First reduction step between a toy's small motor and its next gear, running greased on a fixed 2 mm steel pin. Lengths are from the face of the boss at one end of the pin.

- Boss faces at 0 and 7.8 mm.
- Motor pinion: 8 teeth, module 0.5, 20 degrees, profile shift +0.3, axis 11.5 mm away, from 3.4 to 9.8 mm. It gives 1 mN m at 7,200 rpm.
- Next gear's wheel: 36 teeth, same module, shift -0.3, axis 11.25 mm away, from 1.2 to 3.7 mm; its hub reaches 4 mm.
- That gear's own 2 mm pin runs on past this part, so nothing here may reach 10.25 mm from the axis.
- Overload is limited further down the train to about 5 mN m here.
- Quiet enough for a living room; 100,000 a year.

The centre distances fix the teeth: 11.5 / 0.25 - 8 = 38 for the wheel and 11.25 / 0.25 - 36 = 9 for the pinion. The wheel turns at 7,200 x 8 / 38 = 1,516 rpm.

Moulding both in one piece of acetal keeps them in line and lets them run on the steel pin without a bush. The load is small: 5 mN m on the pinion's 2.25 mm pitch radius is 2.2 N.

A shift of +0.3 thickens the pinion's root and leaves 0.75 mm between root and bore. The wheel takes -0.3 to match, and its 9.8 mm tip radius passes the next pin.

The wheel is 2.5 mm wide and the pinion 4.6, which covers the next wheel's full width. A recess 1.1 mm deep in the wheel's back evens out the wall. A 4.4 mm hub stands 0.3 mm proud, so on that side only the hub rubs on the boss. Overall length is 7.4 mm, with 0.4 mm of end play; the bore is 2.1 mm.

CAD program (FreeCAD, mm):

```python
"""First gear. Wheel from z = 0 up, pinion below it; z = 0 lies 4.8 mm from the boss face that the brief measures from, with the end play shared equally."""

import math
import FreeCAD as App
import Part
from FreeCAD import Vector

Z = Vector(0, 0, 1)
PIN_RUN = 2.15
MODULE, SHIFT, ADDENDUM, DEDENDUM, BACKLASH = 0.5, 0.3, 0.85, 1.2, 0.05
FIRST_TEETH = (38, 9)
WHEEL_W = 2.5
PINION_W = 4.6
HUB_H = 0.3


def polar(r, angle):
    return Vector(r * math.cos(math.radians(angle)), r * math.sin(math.radians(angle)), 0)


def turned(points):
    """A body of revolution through (radius, height) corners."""
    corners = [Vector(r, 0, h) for r, h in points]
    profile = Part.Face(Part.makePolygon(corners + corners[:1]))
    return profile.revolve(Vector(0, 0, 0), Z, 360)


def gear_outline(teeth, shift, addendum=ADDENDUM):
    """Involute teeth of 20 degrees; the first stands on +x."""
    pitch = MODULE * teeth / 2
    base = pitch * math.cos(math.radians(20))
    tip = pitch + MODULE * (addendum + shift)
    root = pitch - MODULE * (DEDENDUM - shift)

    def involute(r):
        a = math.acos(min(base / r, 1))
        return math.tan(a) - a

    def half(r):
        thickness = MODULE * (math.pi / 2 + 2 * shift * math.tan(math.radians(20))) - BACKLASH
        return thickness / (2 * pitch) + involute(pitch) - involute(r)

    def at(r, s, turn):
        return polar(r, math.degrees(s * half(r)) + turn)

    middle = (base + tip) / 2
    edges = []
    for k in range(teeth):
        turn = 360 * k / teeth
        following = 360 * (k + 1) / teeth
        edges += [
            Part.LineSegment(at(root, -1, turn), at(base, -1, turn)).toShape(),
            Part.Arc(at(base, -1, turn), at(middle, -1, turn), at(tip, -1, turn)).toShape(),
            Part.Arc(at(tip, -1, turn), polar(tip, turn), at(tip, 1, turn)).toShape(),
            Part.Arc(at(tip, 1, turn), at(middle, 1, turn), at(base, 1, turn)).toShape(),
            Part.LineSegment(at(base, 1, turn), at(root, 1, turn)).toShape(),
            Part.Arc(at(root, 1, turn), polar(root, (turn + following) / 2), at(root, -1, following)).toShape(),
        ]
    return Part.Face(Part.Wire(edges))


def bore(d, z0, z1, lead=0.25):
    """A through hole with a lead-in at each mouth."""
    return turned([(0, z0), (d / 2 + lead, z0), (d / 2, z0 + lead), (d / 2, z1 - lead), (d / 2 + lead, z1), (0, z1)])


wheel = gear_outline(FIRST_TEETH[0], -SHIFT).extrude(Z * WHEEL_W)
pinion = gear_outline(FIRST_TEETH[1], SHIFT).extrude(Z * -PINION_W)
recess = turned([(2.3, WHEEL_W), (2.4, WHEEL_W - 1.1), (6.8, WHEEL_W - 1.1), (6.9, WHEEL_W)])
hub = Part.makeCylinder(4.4 / 2, HUB_H + 1, Vector(0, 0, WHEEL_W - 1))

gear = wheel.fuse(pinion).cut(recess).fuse(hub)
gear = gear.cut(bore(PIN_RUN - 0.05, -PINION_W, WHEEL_W + HUB_H, 0.2))

result = gear.removeSplitter()
Part.show(result)
```
